This is the right-hand wall of a tabletop make-up chest, 246 mm deep, and one hand's fingers lift the chest by it: 69 N when full, indoors through dry winters and damp summers, 300 a year. Measured up from its lower edge and back from its front, it holds a 7 mm floor at 0 to 7 mm, a 7 mm shelf at 68 to 75 mm, and a 4 mm back panel at 242 to 246 mm deep, all reaching 2.8 mm past its inner face (floor and shelf only from 10 mm behind the front). The top rests on its upper edge at 227 mm, ends 7 mm outboard of the inner face, and is held by 2 mm pegs that enter 7 mm deep, 3.5 mm from the inner face, at 28, 123 and 218 mm from the front.

Floor, shelf and wall must swell together in depth, so the wall is edge-glued ash with upright grain, 7 mm thick to end flush with the top. CNC routing suits 300 a year and cuts both faces. The housings are 3 mm deep, leaving 4 mm, and up to 0.1 mm wider than the boards for glue. They stop short of the front edge so that they don't show. The rebate for the back runs the full height.

For the fingers there is a scoop, 58 x 25 mm, deepest at 4.5 mm under its scalloped upper ledge and fading to 0.5 mm below. It doesn't break through: 2.5 mm stays behind it, which keeps dust out. Above the ledge are 37 mm of wood, so lifting shears 69 N over 58 x 37 mm, only 0.03 MPa. The outer upright edges are rounded 2 mm for the hand.

The model, in OpenSCAD:

```openscad
// Right side.

$fn = 96;

DEPTH = 246;
HEIGHT = 250;
BOARD = 7;  // sides, bottom, shelves and dividers
TOP_EAR = 7;
EDGE_R = 2;
LOW_H = 61;
HOUSING = 3;  // depth of a housing
HOUSING_STOP = 10;  // how far behind the front its round end is centred
GLUE = 0.1;  // room for glue
PLY = 4;  // case back
SCOOP_W = 58;
SCOOP_H = 25;
SCOOP_Z = 206;
SCOOP_R = 19;
SCOOP_CORNER = 4;
SCOOP_DEEP = 4.5;
SCOOP_SHALLOW = 0.5;
SCOOP_FLAT = 7;
SCOOP_LOBES = 5;  // the ledge is scalloped
LOBE_RISE = 2;
PLINTH_H = 16;
PEG_L = 14;
PEG_HOLE = 2.05;
HOLE_EXTRA = 1;
TOP_PEG_Y = [28, 123, 218];
REAR = DEPTH - PLY;
LOW_Z = PLINTH_H + BOARD;
MID_Z = LOW_Z + LOW_H + BOARD;
SIDE_H = HEIGHT - TOP_EAR - PLINTH_H;
LOBE_W = SCOOP_W / SCOOP_LOBES;
LOBE_R = (pow(LOBE_W / 2, 2) + pow(LOBE_RISE, 2)) / (2 * LOBE_RISE);
EPS = 0.01;

// Height of the middle, and width: the bottom's is open at the lower edge.
function side_housings(shelves) = concat(
    [[0, 2 * BOARD + GLUE]],
    [for (z = shelves) [z - BOARD / 2 - PLINTH_H, BOARD + GLUE]]
);

// Hangs from the x axis.
module scoop_outline() {
    offset(r = SCOOP_CORNER) offset(delta = -SCOOP_CORNER)
        intersection() {
            union() {
                for (i = [0 : SCOOP_LOBES - 1])
                    translate([LOBE_W * (i + 0.5) - SCOOP_W / 2, -LOBE_R])
                        circle(r = LOBE_R);
                translate([-SCOOP_W / 2, -SCOOP_H])
                    square([SCOOP_W, SCOOP_H - LOBE_R]);
            }
            hull() {
                for (s = [-1, 1])
                    translate([s * (SCOOP_W / 2 - SCOOP_R), SCOOP_R - SCOOP_H])
                        circle(r = SCOOP_R);
                translate([-SCOOP_W / 2, -LOBE_RISE])
                    square([SCOOP_W, LOBE_RISE]);
            }
        }
}

// Finger scoop, deepest under its ledge.
module scoop() {
    intersection() {
        translate([BOARD - SCOOP_DEEP, DEPTH / 2, SCOOP_Z - PLINTH_H])
            rotate([90, 0, 90])
                linear_extrude(SCOOP_DEEP + EPS)
                    scoop_outline();
        translate([BOARD, DEPTH, SCOOP_Z - PLINTH_H])
            rotate([90, 0, 0])
                linear_extrude(DEPTH)
                    polygon([
                        [EPS, LOBE_RISE],
                        [EPS, -SCOOP_H],
                        [-SCOOP_SHALLOW, -SCOOP_H],
                        [-SCOOP_DEEP, -SCOOP_FLAT],
                        [-SCOOP_DEEP, LOBE_RISE]
                    ]);
    }
}

// A right side with its inner face on x = 0, grain upright.
module case_side(shelves) {
    difference() {
        linear_extrude(SIDE_H)
            hull() {
                square([BOARD - EDGE_R, DEPTH]);
                for (y = [EDGE_R, DEPTH - EDGE_R])
                    translate([BOARD - EDGE_R, y])
                        circle(r = EDGE_R);
            }

        // stopped housings, and the rebate for the back
        for (h = side_housings(shelves))
            translate([-EPS, 0, h[0]])
                rotate([90, 0, 90])
                    linear_extrude(HOUSING + EPS)
                        hull()
                            for (y = [HOUSING_STOP, DEPTH])
                                translate([y, 0])
                                    circle(d = h[1]);
        translate([-EPS, REAR, -EPS])
            cube([HOUSING + EPS, PLY + EPS, SIDE_H + 2 * EPS]);

        // pegs
        for (y = TOP_PEG_Y)
            translate([BOARD / 2, y, HEIGHT - PLINTH_H - PEG_L - HOLE_EXTRA])
                cylinder(d = PEG_HOLE, h = PEG_L + HOLE_EXTRA);

        scoop();
    }
}

case_side([MID_Z]);
```
